A servo motor stands up through the roof of a waterjet head's drive cover. This cap closes over its end and brings in the cables. We need 200 a year. Positions are from the motor's axis, heights from the cover's top face.
- Cover: opening 62 x 100 mm; four M5 threads at X ±36, Y ±36; a gasket 0.5 mm thick when squeezed.
- Motor: 60 mm square, top at 32 mm. Looped leads lie on it and need 10 mm of height, so that the cap can be lifted before anything is unplugged.
- Two M20x1.5 conduit fittings enter from above at X ±15, Y -38. Each seals on the outside with a flange 28 mm across.
- A fixed post stands at X -43.75, higher than the cap.
- Wet garnet mist outside; IP65.

Height comes first. The motor stands 31.5 mm above the gasket and the leads need 10 mm more, so the inside is 42 mm deep. With a 6 mm roof the cap is 48 mm high.

It is milled from a block of 6061-T6, with 18 mm corners in the pocket. The outline is 84 x 109 mm. That leaves 1.75 mm to the post, too little for a screw flange outside the wall. The side walls are therefore 11 mm thick, and the M5 screws run down through them from the top. The end walls carry no screws and are 4.5 mm.

The roof is tapped M20x1.5 for the conduit fittings, and 6 mm gives four turns of thread. Its top is flat round both holes, so the 28 mm sealing flanges bear all round, with 2 mm between them.

CAD program (CadQuery, mm):

```python
"""Motor cap. Z = 0 is its underside, on the gasket, 0.5 mm above the cover's top face."""

import cadquery as cq

CLEAR = {3: 3.4, 4: 4.5, 5: 5.5, 6: 6.6}
ROUND = 1
MOTOR_ROOM = (62, 100, 18)  # for the motor, its plugs and the cables behind it
CAP_L, CAP_W, CAP_H, CAP_R, CAP_ROOF = 84, 109, 48, 27, 6
CAP_SCREWS = [(i * 36, j * 36) for i in (-1, 1) for j in (-1, 1)]
CAP_PORTS = [(-15, -38), (15, -38)]
FITTING_M = 20


def motor_room():
    length, width, radius = MOTOR_ROOM
    return (
        cq.Workplane("XY")
        .rect(length, width)
        .extrude(CAP_H - CAP_ROOF)
        .edges("|Z")
        .fillet(radius)
    )


cap = (
    cq.Workplane("XY")
    .rect(CAP_L, CAP_W)
    .extrude(CAP_H)
    .edges("|Z")
    .fillet(CAP_R)
    .faces(">Z")
    .edges()
    .fillet(ROUND)
    .cut(motor_room())
)
cap = (
    cap.faces(">Z")
    .workplane(origin=(0, 0, 0))
    .pushPoints(CAP_SCREWS)
    .hole(CLEAR[5])
)
cap = (
    cap.faces(">Z")
    .workplane(origin=(0, 0, 0))
    .pushPoints(CAP_PORTS)
    .hole(FITTING_M, CAP_ROOF)  # M20x1.5
)

result = cap
```
